In a warp tying machine, a strong tension spring sends the thread feeder out at every knot. This part is the spring's fixed anchor.

It spans two steel side plates, each 3 mm thick, with their outer faces 35 mm apart. Both have a 4 mm hole on the same axis. The spring's hook, of 1.4 mm wire, must stay 22.5 mm from the left plate's outer face. The coils are 10 mm across, and the moving feeder lever's face is only 6 mm to the right of the hook's line, so the hook may not wander.

The pull is square to the axis and swings between 49 and 68 N, up to 600 times a minute. The place is linty and gets oil daily. Please plan for 300 pieces a year.

The anchor has to carry 68 N between two plates and hold a hook in its lane. A plain turned bar does both, and free-cutting steel suits such a small turned piece.

It is 35 mm long, flush with the plates' outer faces, and 4.02 mm across, so it presses into the 4 mm holes and needs no nut. Small chamfers at both ends start it in the holes.

A groove 1.6 mm wide and 3.2 mm in diameter takes the 1.4 mm hook. Without it the hook could creep along the bar, and the coils have just 1 mm to the lever.

The groove is also the weakest section. With 29 mm between the plates, the bending moment there is 68 x 19.5 x 9.5 / 29 = 434 N mm. Over a section modulus of 3.2 mm³ that makes about 135 MPa, which drawn bar of this steel carries easily.

CAD program (CadQuery, mm):

```python
"""Feeder spring bar. It lies along z, and the left plate's outer face is at z = 20."""

import cadquery as cq

PRESS = 0.02
FEEDER_SPRING = dict(outer=10, wire=1.4, coils=21, free=42.5, pin=3.2, span=61)  # 49 to 68 N
LEFT_PLATE_X, RIGHT_PLATE_X, PLATE_T = 20, 52, 3
FEEDER_SPRING_X = 42.5
HEAVY_BAR_D = 4


def spring_bar(d, start, end, *grooves, width=1):
    """Each groove takes a spring's hook."""
    bar = (
        cq.Workplane("XY", origin=(0, 0, start))
        .circle((d + PRESS) / 2)
        .extrude(end - start)
        .faces("<Z or >Z")
        .edges()
        .chamfer(0.3)
    )
    for x in grooves:
        ring = (
            cq.Workplane("XY", origin=(0, 0, x - width / 2))
            .circle(d)
            .circle((d - 0.8) / 2)
            .extrude(width)
        )
        bar = bar.cut(ring)
    return bar


def heavy_bar(start, end, groove):
    return spring_bar(HEAVY_BAR_D, start, end, groove, width=FEEDER_SPRING["wire"] + 0.2)


result = heavy_bar(LEFT_PLATE_X, RIGHT_PLATE_X + PLATE_T, FEEDER_SPRING_X)
```
